A device 17.5 mm wide hangs on a 35 mm rail by a fixed hook, and this latch secures the lower lip. Take the rail's face as X 0, its middle as Y 0, and the device's middle plane as Z 0. The lip is 1 mm thick behind X 0, with its edge at about Y -17.4.

The latch slides along Y in a channel from X -0.5 to -4.3. The channel is 14 mm wide down to Y -22.6 and 5 mm wide down to the housing's end at Y -40.2. Between them, on one side, a coil spring 3.4 mm across stands on a step at Y -32.4 and pushes up with 7 to 12 N. Its axis is at Z -4.2.

The latch must snap on by itself, clamp without rattle, and free the lip when a 4 mm flat screwdriver draws it down about 2 mm. 300,000 a year are needed, for dry indoor boards.

It must slide without grease and survive prying, so I mould it in acetal. The head is 13.6 mm wide to bridge the lip and to give the offset spring a seat. A 4.6 mm stem leaves the spring its room.

The front of the head is a wedge of 20 degrees: 0.75 mm back over 2.1 mm. It meets the 1 mm lip before the latch reaches its upper stop, so the spring keeps clamping whatever the rail's tolerance. Behind the tip, a ramp of about 39 degrees lets the lip push the latch down when the device is pressed on.

The tip stands at Y -15.75. Drawn down 2.2 mm it lies at -17.95, clear of the lip. Below the housing the stem widens to an 8.4 mm eye, whose shoulders are the upper stop. Its slot is 4.3 x 1.2 mm for the screwdriver. The stem is cored to a 1.4 mm wall.

The part in OpenSCAD (millimetres):

```openscad
// Rail latch. Its spring drives the wedge in behind the rail's lip, which it clamps to the foot

$fn = 96;

DRAFT = 0.5;
PLAY = 0.2;
SIDE = 8.75;
WALL = 1.4;
END = 40.2;
RAIL = 35.3 / 2;
LATCH_X = -0.6;
LATCH_T = 3.6;
LATCH_SIDE = 6.8;
LATCH_HEAD = -20.4;
LATCH_REACH = 1.9;
STEM = 2.3;
LATCH_TIP = LATCH_REACH - RAIL;
EYE_SIDE = 4.2;
EYE_L = 4.4;
WEDGE = [[LATCH_X, LATCH_TIP - 2.1], [LATCH_X - 0.75, LATCH_TIP]];  // meets the lip of a TH35 rail before the latch meets its stop
LIFT = END + EYE_L;

back = LATCH_X - LATCH_T;
slope = tan(DRAFT);
eps = 0.01;

// A drafted block, full size at z = 0 and narrowing upward
module block(x0, x1, side, height) {
    inset = height * slope;
    translate([(x0 + x1) / 2, 0, 0])
        linear_extrude(height, scale = [1 - 2 * inset / (x1 - x0), 1 - inset / side])
            square([x1 - x0, 2 * side], center = true);
}

// A drafted cutter with rounded corners, full size at z = 0 and narrowing upward
module pocket(x0, x1, side, radius, height) {
    hull()
        for (x = [x0 + radius, x1 - radius], y = [radius - side, side - radius])
            translate([x, y, -eps])
                cylinder(h = height + eps, r1 = radius + eps * slope, r2 = radius - height * slope);
}

// The fillet between stem and head, on the +y side
module stem_fillet() {
    difference() {
        translate([LATCH_HEAD - PLAY, STEM - 1, 0])
            cube([PLAY + 1, 1 + PLAY, LATCH_T]);
        translate([LATCH_HEAD - PLAY, STEM + PLAY, -eps])
            cylinder(h = LATCH_T + 2 * eps, r1 = PLAY - eps * slope, r2 = PLAY + (LATCH_T + eps) * slope);
    }
}

module body() {
    block(LATCH_HEAD, LATCH_TIP, LATCH_SIDE, LATCH_T);
    block(-END - 1, LATCH_HEAD + 1, STEM, LATCH_T);
    stem_fillet();
    mirror([0, 1, 0]) stem_fillet();
    hull() {
        block(1 - LIFT, -END, EYE_SIDE, LATCH_T);
        for (y = [1 - EYE_SIDE, EYE_SIDE - 1])
            translate([1 - LIFT, y, 0])
                cylinder(h = LATCH_T, r1 = 1, r2 = 1 - LATCH_T * slope);
    }
}

// Cuts the tip along the line from a to b, which runs on past both ends
module bevel(a, b) {
    over = (b - a) / 10;
    low = a - over;
    high = b + over;
    linear_extrude(2 * SIDE, center = true)
        polygon([low, high, [low[0], high[1]]]);
}

difference() {
    translate([LATCH_X, 0, 0]) mirror([1, 0, 0]) rotate([90, 0, 90]) body();
    translate([back, 0, 0]) rotate([90, 0, 90]) {
        translate([-END - EYE_L / 2, 0, 0])
            pocket(-0.6, 0.6, 4.3 / 2, 0.3, LATCH_T + eps);  // eye for a 4 mm screwdriver
        pocket(-END, LATCH_HEAD + 1, STEM - WALL, 0.5, LATCH_T - WALL);  // coring
    }
    bevel(WEDGE[0], WEDGE[1]);
    bevel([back, -RAIL], [WEDGE[1][0] - 0.5, LATCH_TIP]);  // lead-in
}
```
